Collectors change the bucket on our model coupler by drawing one cross pin with their fingers. We need 3,000 of these pins a year.

Measured inward from the coupler's far side: a zinc rail from 0 to 2.2 mm, an opening for the tool's lug, then a second rail from 7.5 to 9.7 mm, where the near side ends. The rails are drilled 1.45 across, and the lug, 5.0 wide, is bored for a 1.4 mm pin. The far rail's hole widens to 2.05 for its first 1.3 mm. A rubber sleeve of 1.2 bore, 1.0 long, is glued in there to grip the pin.

The pin goes in from the far side only and must not stand out on the near side. It carries 10 N across when someone pulls at the tool. A fingernail must be able to draw it, again and again, without tools.

The pin must slide, so it is smooth: a knurl would tear the sleeve. It is headed from C10C wire in one blow and blackened.

The shank is 1.4 across, as the tool's lug asks, and stretches the sleeve's 1.2 bore for grip. At 9.0 long it reaches 1.5 into the second rail and ends 0.7 inside the near face. The tip narrows to 0.9 over 0.3 mm, so it finds the lug and the second hole.

Strength is no issue. Even with the 10 N in the middle of the opening, bending is 10 × 5.3 / 4 / (π × 1.4³ / 32) = 49 MPa.

The knob does two jobs. Its foot, 2.3 across, is wider than the 2.05 seat and so stops on the rail. Above it a rim of 2.8 overhangs by 0.25, which gives a fingernail an edge to pull on.

The part in CadQuery (millimetres):

```python
"""Tool pin. z = 0 is the coupler's far side, on which the knob's foot stops; the shank runs inward along -z."""

import cadquery as cq

LEAD_IN = 0.1  # bevels on the knob
TOOL_PIN_D = 1.4
TOOL_PIN_LENGTH, TOOL_PIN_POINT = 9.0, (0.9, 0.3)
TOOL_KNOB = [(2.3, 0.45), (2.8, 0.8)]  # across, up to: its foot, and the rim for a fingernail


def point_profile(d, long, point):
    """Radius and z round the pointed end of a shank that hangs from z = 0."""
    return [(d / 2, point[1] - long), (point[0] / 2, -long), (0, -long)]


def knob_profile(foot, rim):
    return [(0, rim[1]), (rim[0] / 2 - LEAD_IN, rim[1]), (rim[0] / 2, rim[1] - LEAD_IN), (rim[0] / 2, foot[1]), (foot[0] / 2, foot[1] - LEAD_IN), (foot[0] / 2, 0)]


TOOL_PIN_PROFILE = [*knob_profile(*TOOL_KNOB), (TOOL_PIN_D / 2, 0), *point_profile(TOOL_PIN_D, TOOL_PIN_LENGTH, TOOL_PIN_POINT)]
profile = TOOL_PIN_PROFILE

pin = cq.Workplane("XZ").polyline(profile).close().revolve(360, (0, 0, 0), (0, 1, 0))

result = pin
```
